- Passes a levelling motion round a robot's elbow, from a short rod to a long rod. Datum: elbow axis, and the middle plane of the lower arm's rod; depths count outward.
- Short rod: pivot at (-88, -180); its 10 mm pin, with M8 end, enters from a face at depth 66; the rod runs at 76. Force 1,020 N.
- Long rod: pivot at (-172, 47), on a post with a 19 mm shank, 28 mm long, whose shoulder sits at depth 38. The rod runs at 0. Force 670 N.
- Elbow pin's bearings: 20 x 32 x 7 from depth 16.5, and 17 x 30 x 7 ending at 64. A clamping flange, 21 mm across, fills depth 64 to 66.
- The lower arm's eye reaches depth 12.
- 80 a year; light, since it moves.

The two rods lie 76 mm apart in depth, so they tilt the crank as well as turn it. Inside a 28 mm plate the bearings could stand only 19 mm apart. A boss, 24 mm long, reaches toward the lower arm and sets them 40.5 mm apart. The short rod then puts 1,020 x 56 / 40.5 = 1.4 kN on the outer bearing. The boss stops 2 mm clear of the lower arm's eye.

Both bearings go in through the boss. The outer one meets a 2 mm shoulder with a 22 mm opening for the clamping flange; the inner one is kept by a snap ring.

I mill it from 7075. The outline is a belt round three pivots, and three windows take out weight between ribs. The short rod's hole is 10 mm for the first 13 mm and M8 below, so the plain bore takes the bending and the thread only pulls.

The model, in CadQuery:

```python
"""Bell crank. About the elbow axis. z counts outward from the plate's inner face, which is at depth 38. The outer face is at z = CRANK_T, and both bearings go in through the boss."""

import math
import cadquery as cq

SHORT_PIN = (-88, -180)  # the short levelling rod's pins, from shoulder and elbow
LONG_PIN = (-172, 47)  # the long levelling rod's pins, from elbow and wrist
LEAD = 0.4  # lead-in of the holes for the short rod's pin and the long rod's post
SMALL_EDGE = 0.5
ROUND_EDGE = 2
SEAT_PRESS = 0.02  # N7, round a bearing's outer ring
BOSS_BEARING, CRANK_BEARING = (20, 32, 7), (17, 30, 7)  # 6804 and 6903, both 2RS
PIN_D = 10
LIP = 30.1  # the bore of a bearing seat's shoulder
GROOVE_W = 1.1
GROOVE = 33
PIN_THREAD = 8
PIN_PILOT = 12  # so deep a link pin's seat stands in its bored hole, which takes the bending
PILOT_ROOM = 1
END_FLANGE_T = 2
CRANK_T, CRANK_R = 28, 19
CRANK_OUTLINE = [(0, 0, CRANK_R), (*LONG_PIN, 16), (*SHORT_PIN, 14)]
CRANK_WINDOWS = [
    [(-144, 41, 5.5), (-73, 4, 16), (-40, 7, 6), (-39, 14, 6)],
    [(-160, 22, 7), (-97, -146, 8), (-92, -26, 12)],
    [(-63, -28, 7), (-76, -148, 5.5), (-17, -21, 6), (-24, -17, 6)],
]
CRANK_MOUTH = 22
CRANK_BOSS, BOSS_RIM = 24, 2.5  # the boss reaches toward the lower rod, and sets the bearings 40.5 apart
CRANK_SEAT, BOSS_SEAT = CRANK_T - END_FLANGE_T, BOSS_RIM - CRANK_BOSS
STANDOFF_SHANK = 19


def belt(wheels):
    """The outline that a taut belt takes, anticlockwise, round wheels (x, y, r)."""
    runs = []
    for (x0, y0, r0), (x1, y1, r1) in zip(wheels, wheels[1:] + wheels[:1]):
        way = math.hypot(x1 - x0, y1 - y0)
        out = math.atan2(y1 - y0, x1 - x0) - math.acos((r0 - r1) / way)
        c, s = math.cos(out), math.sin(out)
        runs.append(((x0 + r0 * c, y0 + r0 * s), (x1 + r1 * c, y1 + r1 * s)))
    shape = cq.Workplane("XY").moveTo(*runs[0][0])
    for (_, end), (following, _) in zip(runs, runs[1:] + runs[:1]):
        shape = shape.lineTo(*end).tangentArcPoint(following, relative=False)
    return shape.close()


crank = belt(CRANK_OUTLINE).extrude(CRANK_T)
for window in CRANK_WINDOWS:
    crank = crank.cut(belt(window).extrude(CRANK_T))
crank = crank.faces(">Z").edges().fillet(ROUND_EDGE)
crank = crank.union(cq.Workplane("XY").circle(CRANK_R).extrude(-CRANK_BOSS))
crank = crank.faces("<Z").edges().chamfer(SMALL_EDGE)

# both bearing seats, with a snap ring's groove in the boss
boss_r = (BOSS_BEARING[1] - SEAT_PRESS) / 2
crank_r = (CRANK_BEARING[1] - SEAT_PRESS) / 2
bore = (
    cq.Workplane("XZ")
    .polyline([
        (0, -CRANK_BOSS),
        (boss_r + 0.3, -CRANK_BOSS),
        (boss_r, -CRANK_BOSS + 0.3),
        (boss_r, BOSS_SEAT - GROOVE_W),
        (GROOVE / 2, BOSS_SEAT - GROOVE_W),
        (GROOVE / 2, BOSS_SEAT),
        (boss_r, BOSS_SEAT),
        (boss_r, BOSS_SEAT + BOSS_BEARING[2]),
        (LIP / 2, BOSS_SEAT + BOSS_BEARING[2]),
        (LIP / 2, CRANK_SEAT - CRANK_BEARING[2]),
        (crank_r, CRANK_SEAT - CRANK_BEARING[2]),
        (crank_r, CRANK_SEAT),
        (CRANK_MOUTH / 2, CRANK_SEAT),
        (CRANK_MOUTH / 2, CRANK_T),
        (0, CRANK_T),
    ])
    .close()
    .revolve(360, (0, 0), (0, 1))
)
crank = crank.cut(bore)

# the long rod's post and the short rod's pin
crank = (
    crank.faces(">Z")
    .workplane(origin=(0, 0, CRANK_T))
    .pushPoints([LONG_PIN])
    .hole(STANDOFF_SHANK)
    .pushPoints([SHORT_PIN])
    .cboreHole(PIN_THREAD, PIN_D, PIN_PILOT + PILOT_ROOM)
)
crank = crank.edges(cq.selectors.NearestToPointSelector((*LONG_PIN, 0))).chamfer(LEAD)
crank = crank.edges(cq.selectors.NearestToPointSelector((*SHORT_PIN, CRANK_T))).chamfer(LEAD)

result = crank
```
